A toy robot moves on because its feet roll forward but not back. This pawl locks the front roller of a foot.

Datum: the pawl's pivot; seen from the side, with the robot's front to the left.
- Pivot: a 2.6 mm pin with 1.3 mm between its shoulders.
- Ratchet: axis 15 mm ahead and 2 mm below; 18 teeth, 6.4 mm across the roots and 7.8 mm across the tips, with radial locking faces. The teeth are 1.6 mm wide.
- Rolling forward, the top of the ratchet moves away from the pivot, and the pawl must click over with hardly any drag.
- Rolling back, it must hold about 3 N and not jump out.
- There is no room for a spring.
- Dusty floors; one drop of oil.
- 40,000 a year.

With no spring, gravity must drop the pawl and the load must keep it in. It therefore reaches forward over the ratchet and rests in the teeth from above, about 20° behind the top.

There the locking face pushes back and down, along a line that passes 3.8 mm below the pivot. That turns the nose into the tooth, so a harder push only seats it deeper. In forward rolling the sloping backs lift it by 0.7 mm, against nothing but its own weight.

It is blanked from 1 mm mild steel, which leaves 0.3 mm between the pin's shoulders and is narrower than the teeth. The hole is 2.8 mm, loose enough not to stick in dust, with 1.4 mm of metal round it. The nose keeps a 0.1 mm radius, to reach the tooth's root. Hole and outline are punched at two stations, then the piece is tumbled, since a burr would hang it up.

The model, in CadQuery:

```python
"""Pawl."""

import math
import cadquery as cq


def sin(angle):
    return math.sin(math.radians(angle))


def cos(angle):
    return math.cos(math.radians(angle))


def polar(radius, angle, centre=(0, 0)):
    return centre[0] + radius * cos(angle), centre[1] + radius * sin(angle)


SLOT_PLAY = 0.1  # here the radius of the nose's tip
ANKLE_Z = 11
LINK_AT = (-14, -3.5)  # the pawl's pivot from the foot's ankle: back, up
AXLE_Y = (-29, 21)
TYRE_D = 11
AXLE_Z = TYRE_D / 2
CLICK_ROOT_D = 6.4
CLICK_ANGLE = 70
PAWL_T = 1
PAWL_EYE_R = 2.8
PAWL_HOLE = 2.8
PAWL_NOSE, PAWL_RAKE = 2.2, 14


def make_pawl():
    """It falls into the ratchet by its own weight, and the load draws it further in."""
    axle = (AXLE_Y[0] - LINK_AT[0], AXLE_Z - ANKLE_Z - LINK_AT[1])
    tip = polar(CLICK_ROOT_D / 2, CLICK_ANGLE - 1, axle)
    heel = polar(3, PAWL_RAKE, tip)
    nose = polar(PAWL_NOSE, CLICK_ANGLE - 1, tip)

    part = (
        cq.Workplane("XY")
        .polyline([tip, heel, (0, -PAWL_EYE_R), (0, PAWL_EYE_R), nose])
        .close()
        .extrude(PAWL_T)
    )
    for corner, radius in ((tip, SLOT_PLAY), (heel, 2), (nose, PAWL_T / 2)):
        part = part.edges(cq.selectors.NearestToPointSelector((*corner, PAWL_T / 2))).fillet(radius)

    eye = cq.Workplane("XY").circle(PAWL_EYE_R).extrude(PAWL_T)
    hole = cq.Workplane("XY").circle(PAWL_HOLE / 2).extrude(PAWL_T)
    return part.union(eye).cut(hole)


result = make_pawl()
```
